A tilting head swings through 150° on a fixed 25 mm pin between two plates, and it has to stay in the middle. The plates' inner faces are 80 mm apart. The head measures 43 mm over the flanges of its two bronze bushes, and those flanges are 35 mm across. One of your parts fills the space on each side.

On a 1:12 side slope a 200 kg pane pushes the head sideways with about 165 N. The head must still turn freely, and the part has to go in before the pin is pushed through. Expect grit and some rain. 200 pieces a year.

The space on each side is (80 − 43) / 2 = 18.5 mm. A sleeve 18.1 mm long leaves 0.4 mm, enough for coating and welding tolerances on the plates without letting the head wander noticeably.

The outside is 35 mm, the same as the bush flange, so nearly the whole flange runs against steel. Over that ring the 165 N side push is well below 1 N/mm². The 25.2 mm bore slips over the pin and leaves a wall of 4.9 mm, stiff enough to handle and to face accurately.

Free-cutting steel is turned and parted off in one setting, which keeps the two end faces parallel. Zinc plating limits rust between the faces. Edges are chamfered 0.5 mm, so no burr scores the bronze and the pin finds its way in.

CAD program (FreeCAD, mm):

```python
"""Tilt spacer."""

import FreeCAD as App
import Part
from FreeCAD import Vector

INNER_W = 80
BIG_PIN_D = 25
END_PLAY = 0.4
CHEEK_Y = INNER_W / 2
HEAD_W = 40


def rims(part):
    return [e for e in part.Edges if isinstance(e.Curve, Part.Circle)]


outside = 35
bore = BIG_PIN_D + 0.2
length = CHEEK_Y - HEAD_W / 2 - 1.5 - END_PLAY
edge = 0.5

part = Part.makeCylinder(outside / 2, length)
part = part.cut(Part.makeCylinder(bore / 2, length + 2, Vector(0, 0, -1)))
part = part.makeChamfer(edge, rims(part))

result = part
Part.show(result)
```
